Two of these join a hydraulic cylinder's round barrel to its flat mounting plate. Each cut tilts the barrel, and they hold it.

Requirements, from the barrel's axis and closed end:
- The barrel is 165 mm across and 252 mm long.
- The plate's inner face is 90.5 mm from the axis and parallel to it.
- The pair stands square on the plate, one each side of the axis, with inner faces 69 mm from the middle plane, and starts 21 mm from the closed end.
- Beads on the plate must end within 92 mm of the middle plane, where a machined face begins.
- The pair carries 15 kNm at worst and 12.8 kNm in every full cut, in the plane through the axis and square to the plate, and about 3 kNm the other way between cuts.
- It is welded by hand to both neighbours.
- 400 a year.

The moment bends each rib along its length, so length counts squared and thickness only once. A rib 212 mm long and 12 mm thick sees 6 × 7.5 × 10⁶ / (12 × 212²) = 83 N/mm² at worst, and 71 in a full cut.

S355 takes that easily, but the welds tire first. The 3 kNm the other way adds 17, so each full cut and return swings the rib's ends through 88 N/mm². Two 8 mm fillets on the plate, one on each side of the rib, have 11.3 mm of throat for its 12 mm, which makes 93 in the weld. At fatigue class 36, the usual one for the root of a fillet, that lasts 2 × 10⁶ × (36 / 93)³ = about 116,000 full cuts. The V at the barrel, welded from one side only, is little better unless its root is proved sound.

No number of cuts is set, so the shear's must be compared with this before the rib is made. If it is higher, the edge on the plate must be bevelled from both sides and welded right through, and the root of the V tested by ultrasound. Class 71 then gives about a million.

The height follows from the neighbours. At 69 mm off the middle, the barrel's surface is 45.2 mm from the axis, which leaves 45.3 mm up to the plate.

It is a plain rectangle, laser-cut from S355. The edge toward the barrel stays square: its inner corner touches the round surface and leaves an open V of about 57 degrees, which the welder fills without any bevelling. On the plate, the rib's outer face is at 81 mm, so an 8 mm fillet ends at 89, inside the 92 mm limit.

The part in CadQuery (millimetres):

```python
"""Rib. The origin is its inner corner on the barrel, at the end nearer the closed end.

x runs to the plate, y toward the barrel's mouth, z away from the middle plane.
"""

from math import sqrt
import cadquery as cq

BARREL_D = 165
RIB_T = 12
PLATE_X = 92
SKIM = 1.5
RIB_L = 212
RIB_Z = 69
RIB_X = sqrt((BARREL_D / 2) ** 2 - RIB_Z ** 2)
RIB_W = PLATE_X - SKIM - RIB_X

result = cq.Workplane("XY").box(RIB_W, RIB_L, RIB_T, centered=False)
```
